Two screws in the housing of a hydraulic motor limit how far its cylinder block swivels. Each is adjusted on a test stand and then needs a nut to lock it.

- Stop screw M16 x 2, square to a spot-faced boss 43 mm across. At the nominal setting it stands 24.7 mm out of the boss at one stop and 36.3 mm at the other.
- A copper sealing ring, 16 x 22 x 1.5 mm, lies under the nut and another on top of it.
- A closed cap, 24 mm across flats and 26 mm across corners, screws down on the upper ring. It needs at least 10 mm of screw.
- It must be possible to hold the nut still with a ring spanner while the cap is turned.
- The swivelling parts push the screw outward with up to 25 kN. The housing thread takes this.
- Case oil up to 5 bar inside; mud and wash-down outside.
- 6,000 a year, two per motor.

The 25 kN on the screw goes into the housing thread, so this nut only has to clamp the screw and seal against two copper rings.

Its height follows from the shorter screw end. Of 24.7 mm, the rings take 3 mm and the cap needs 10 mm, which leaves 11.7 mm. I use 10 mm, or five turns of M16 x 2. A 13 mm nut would leave the cap only 8.7 mm.

The width follows from the cap. At 30 mm across flats, a ring spanner passes over the cap's 26 mm corners and holds the nut while the cap is loosened.  The corners are turned to 33 mm and stay well inside the boss.

Both end faces are flat and wider than the 22 mm rings. Only the upper edge is turned off, at 30°, and a 29 mm flat remains there.

The nut is turned from free-cutting steel, with the thread straight through, and painted.

The part in FreeCAD (millimetres):

```python
"""Stop nut."""

import math
import FreeCAD as App
import Part
from FreeCAD import Vector

STOP_THREAD = 16
STOP_NUT_FLATS = 30
STOP_NUT_HEIGHT = 10


def tan(a):
    return math.tan(math.radians(a))


def half_section(*points):
    """A face to revolve about z, through (r, z)."""
    corners = [Vector(0, r, z) for r, z in points]
    return Part.Face(Part.makePolygon(corners + corners[:1]))


def hexagon(flats, foot, top):
    """Six flats on a round whose upper edge is turned off at 30 degrees."""
    radius = flats / 2 / math.cos(math.radians(30))
    corners = [
        Vector(radius * math.cos(math.radians(a)), radius * math.sin(math.radians(a)), foot)
        for a in range(0, 360, 60)
    ]
    bar = Part.Face(Part.makePolygon(corners + corners[:1])).extrude(Vector(0, 0, top - foot))
    section = half_section((0, foot), *hexagon_profile(flats, foot, top), (0, top))
    return bar.common(section.revolve(Vector(0, 0, 0), Vector(0, 0, 1), 360))


def hexagon_profile(flats, foot, top):
    corners = round(1.1 * flats) / 2
    return [(corners, foot), (corners, top - (corners - flats / 2 + 0.5) * tan(30)), (flats / 2 - 0.5, top)]


STOP_NUT_HOLE = Part.makeCylinder(STOP_THREAD / 2, STOP_NUT_HEIGHT + 2, Vector(0, 0, -1))

nut = hexagon(STOP_NUT_FLATS, 0, STOP_NUT_HEIGHT).cut(STOP_NUT_HOLE)

result = nut
Part.show(result)
```
